Between the spinning blade rows of a vacuum pump stand fixed vanes that pass the gas on downward. The rotor is one piece and already in place, so each ring of vanes comes as two halves pushed in from opposite sides. Design the half. Ten go in a pump, 15,000 a year.

Zero is the face of the spacer it lies on, in mm. The blade row below ends at -1 and the next begins at 3. Keep about 1 mm from both. The rotor's core between them is 74 across; most of its blades reach from 82 to 110. Their tops lean clockwise, seen from above, which is also the way they turn.

Spacers grip the outer edge between diameters 111.2 and 117.1. Gas should not be able to fly straight back past the blade tips. The only loads are the grip and slow venting, at up to 80 °C in clean vacuum.

Fifteen thousand a year of a thin part with many vanes calls for a progressive die. I choose 0.5 mm 5052-H32 sheet, which is ductile enough to bend round a 0.5 mm radius.

Each half has 30 vanes. Every vane stays joined along one edge to a flat 1.2 mm spoke and is bent up 25 degrees, leaning the opposite way to the rotor blades. The bent vanes stand 2.05 mm high, so the row above clears them by 0.95 mm. The underside stays flat, so the half slides in over the spacer.

The outer rim runs from 117 mm in to 109 mm. Spacers hold its outer part, and the rest reaches 0.5 mm inside the blade tips and covers the straight way back. The inner rim ends at 76 mm, 1 mm from the rotor's core.

The straight edge is cut 0.05 mm short of the centre line, so that two halves meet without overlapping.

The part in CadQuery (millimetres):

```python
"""Lower stator."""

import math
import cadquery as cq

SHEET_T, STATOR_D, RIM_BORE, VANE_TIP_R, SPOKE_W, SLIT, BEND_R, BEND_K = 0.5, 117, 109, 54, 1.2, 0.6, 0.5, 0.38
LOWER_STATOR = (76, 82.6, 41.8, 30, 25)
STATOR_SPLIT = 0.1
FIRST_SPOKE = 1.2


def bend_allowance(angle):
    return math.radians(angle) * (BEND_R + BEND_K * SHEET_T)


def flat_vane(root_r, vanes, angle):
    """Corners of a vane in the blank, from the end of its bend to the slit at the next spoke."""
    bend_end = SPOKE_W / 2 + bend_allowance(angle)
    slit_edge = SPOKE_W / 2 + SLIT
    c, s = math.cos(math.pi / vanes), math.sin(math.pi / vanes)
    free = [(r * c + slit_edge * s, r * s - slit_edge * c) for r in (VANE_TIP_R, root_r)]
    return [(root_r, bend_end), (VANE_TIP_R, bend_end), *free]


def make_stator(bore, rim_d, root_r, vanes, angle):
    """Half a stator disc. Its vanes rise from flat spokes, so that it slides in over the spacer below."""
    hinge_y, hinge_z = SPOKE_W / 2, BEND_R + SHEET_T
    flat = (
        cq.Workplane("XY", origin=(0, -bend_allowance(angle), 0))
        .polyline(flat_vane(root_r, vanes, angle))
        .close()
        .extrude(SHEET_T)
    )
    bend = (
        cq.Workplane("XZ", origin=(0, hinge_y, 0))
        .moveTo((root_r + VANE_TIP_R) / 2, SHEET_T / 2)
        .rect(VANE_TIP_R - root_r, SHEET_T)
        .revolve(angle, (0, hinge_z), (1, hinge_z))
    )
    vane = bend.union(flat.rotate((0, hinge_y, hinge_z), (1, hinge_y, hinge_z), angle)).val()

    rim = cq.Workplane("XY").circle(STATOR_D / 2).circle(RIM_BORE / 2).extrude(SHEET_T)
    hub = cq.Workplane("XY").circle(rim_d / 2).circle(bore / 2).extrude(SHEET_T)
    # Each spoke runs 1 mm into the rim and starts 1 mm outside the bore
    spokes = (
        cq.Workplane("XY")
        .polarArray((RIM_BORE + bore) / 4 + 1, FIRST_SPOKE, 180 / vanes, vanes, fill=False)
        .rect((RIM_BORE - bore) / 2, SPOKE_W)
        .extrude(SHEET_T)
    )
    half = (
        cq.Workplane("XY")
        .box(STATOR_D, STATOR_D, SHEET_T, centered=(True, False, False))
        .translate((0, STATOR_SPLIT / 2, 0))
    )
    blades = (
        cq.Workplane("XY")
        .polarArray(0, FIRST_SPOKE, 180 / vanes, vanes, fill=False)
        .eachpoint(lambda loc: vane.moved(loc))
    )
    return rim.union(hub).intersect(half).union(spokes).union(blades)


result = make_stator(*LOWER_STATOR)
```
